Two identical side members carry the motor frame on top of an inflatable aircraft, so 40 a year. Weight at this end of the craft hurts its balance.

Along the member, y runs forward:
- Four cross tubes, 12 mm square, meet its inner side flush at y = -14, 40, 94 and 170, and are joined to it for good.
- Supports below hold it with M4 bolts at y = 70 and 132. The bolts pass through from above and are tightened fully. Sleeves of 6 mm outside diameter are available.
- On one of the two, a power connector 20 mm long sits on top, ahead of the last cross tube, with its leads.

The motor group weighs 0.6 kg and hangs at y = -65. Take 3 g on it, shared by both members. The frame lives outdoors.

I use 12 mm square tube with a 1 mm wall, to match the cross tubes so that all faces lie flush for welding. In 6061-T6 it is light, welds well and needs only sawing and drilling.

It runs from y = -22 to 212. The rear end stands 2 mm past the rearmost cross tube. The front end gives the connector its 20 mm, with 16 mm behind it for leads.

A fully tightened bolt would crush a 1 mm wall. So each bolt hole is 4.5 mm in the lower wall and 6.2 mm in the upper one: a sleeve drops in from above and stands on the lower wall.

The worst section is the rear bolt hole. The motor group gives 18 N x 135 mm / 2 = 1.2 N m there. With both holes taken out, the section modulus is about 90 mm3, so the stress is 13 MPa. That is low even for metal softened by welding.

CAD program (FreeCAD, mm):

```python
"""Rail. It lies along X, which is the brief's y; Z points up from the middle of the tube."""

import FreeCAD as App
import Part
from FreeCAD import Vector

TUBE = 12
TUBE_WALL = 1
RAIL_FROM, RAIL_TO = -22, 212
SLEEVE_D = 6
SADDLE_BOLTS = (70, 132)
RAIL_HOLES = [(y, 4.5) for y in SADDLE_BOLTS]
size = TUBE
wall = TUBE_WALL
start = RAIL_FROM
end = RAIL_TO
holes = ()
sleeved = RAIL_HOLES

inner = size - 2 * wall
part = Part.makeBox(end - start, size, size, Vector(start, -size / 2, -size / 2))
part = part.cut(Part.makeBox(end - start, inner, inner, Vector(start, -inner / 2, -inner / 2)))
for x, d in (*holes, *sleeved):
    part = part.cut(Part.makeCylinder(d / 2, 2 * size, Vector(x, 0, -size)))
for x, _ in sleeved:
    part = part.cut(Part.makeCylinder(SLEEVE_D / 2 + 0.1, size, Vector(x, 0, 0)))

result = part
Part.show(result)
```
